This piece carries the boom of a construction toy and lets it swing from side to side on the chassis.

- Datum: the underside, on the vertical swivel axis.
- An 8 mm bolt comes down the axis. Its head, 10.9 mm across flats, bears inside the piece, and a soft 14 mm ring lies underneath. The piece turns on this bolt.
- The boom's two strips pivot on 8 mm bolts, on a cross axis 37.5 mm up. Soft rings lie against the piece at 15 mm either side of the middle.
- Each boom bolt has flats 6 mm apart and a nut on the inside, 12 mm across flats and 5.4 mm high. Boom movement must not turn bolt or nut.
- The boom's weight gives 60 N mm about the cross axis.
- One more pair of 8.3 mm system holes, 12.5 mm up, for other builds.
- 20,000 a year.

Two pivots at a right angle, with nuts to be reached from inside, point to a U: the back lies on the chassis and a leg stands at each side. It is moulded in ABS, with a slide for each leg's outside and holes.

The U is 30 mm wide outside, to meet the rings, and 16.5 mm long. The walls are about 2.5 mm. The legs lean open by 0.6° inside so that the core draws, which leaves some 25 mm for the two nuts and a finger.

The upper holes have two flats, 6.2 mm apart. They hold the boom bolts still, so lifting the boom never works a nut loose. The hole in the back is round, since there the bracket itself must turn. The legs end in a full radius round the pivot, 45.75 mm up. At 30 N mm a leg, strength isn't in question.

CAD program (CadQuery, mm):

```python
"""Tower bracket."""

from math import radians, tan
import cadquery as cq

PITCH = 25
HALF = PITCH / 2
WALL = 2.5
WIDTH = 16.5
HOLE = 8.3
EDGE = 0.6
BEND = 1.2
DRAFT = 0.6
SLOPE = tan(radians(DRAFT))
HOLE_LEAD = 0.3
U_HALF = 15
FLATS, KEY_PLAY = 6, 0.2  # two flats free each thread from its mould, and key each bolt on which a piece can swing


def leg_inside(height):
    """Half the room between a U's drafted legs, at this height over its back."""
    return U_HALF - WALL + (height - HALF) * SLOPE


def flatted(diameter, across):
    return cq.Sketch().circle(diameter / 2).rect(across, 2 * diameter, mode="i")


def mouths(faces):
    """The edges of the holes in these faces."""
    return [e for f in faces for w in f.innerWires() for e in w.Edges()]


length = WIDTH
height = HALF + PITCH + WIDTH / 2
corner = WIDTH / 2

key = flatted(HOLE, FLATS + KEY_PLAY)
part = (
    cq.Workplane("XZ", origin=(0, U_HALF, 0))
    .moveTo(-length / 2, 0)
    .lineTo(length / 2, 0)
    .lineTo(length / 2, height - corner)
    .threePointArc((0, height), (-length / 2, height - corner))
    .close()
    .extrude(2 * U_HALF)
    .edges("|X and <Z")
    .fillet(BEND)
    .edges("(|Y and <Z) or |Z or %CIRCLE")
    .fillet(EDGE)
)

root, tip = leg_inside(WALL), leg_inside(height + 1)
room = (
    cq.Workplane("YZ", origin=(-length, 0, 0))
    .polyline([(-root, WALL), (root, WALL), (tip, height + 1), (-tip, height + 1)])
    .close()
    .extrude(2 * length)
    .edges("|X and <Z")
    .fillet(EDGE)
)
part = part.cut(room)

leg_hole = cq.Workplane("XZ", origin=(0, U_HALF, HALF)).circle(HOLE / 2).extrude(2 * U_HALF)
keyed_leg = cq.Workplane("XZ", origin=(0, U_HALF, HALF + PITCH)).placeSketch(key).extrude(2 * U_HALF)
back_hole = cq.Workplane("XY").circle(HOLE / 2).extrude(U_HALF)
part = part.cut(leg_hole).cut(keyed_leg).cut(back_hole)

result = part.newObject(mouths(part.faces("|Y or |Z").vals())).chamfer(HOLE_LEAD)
```
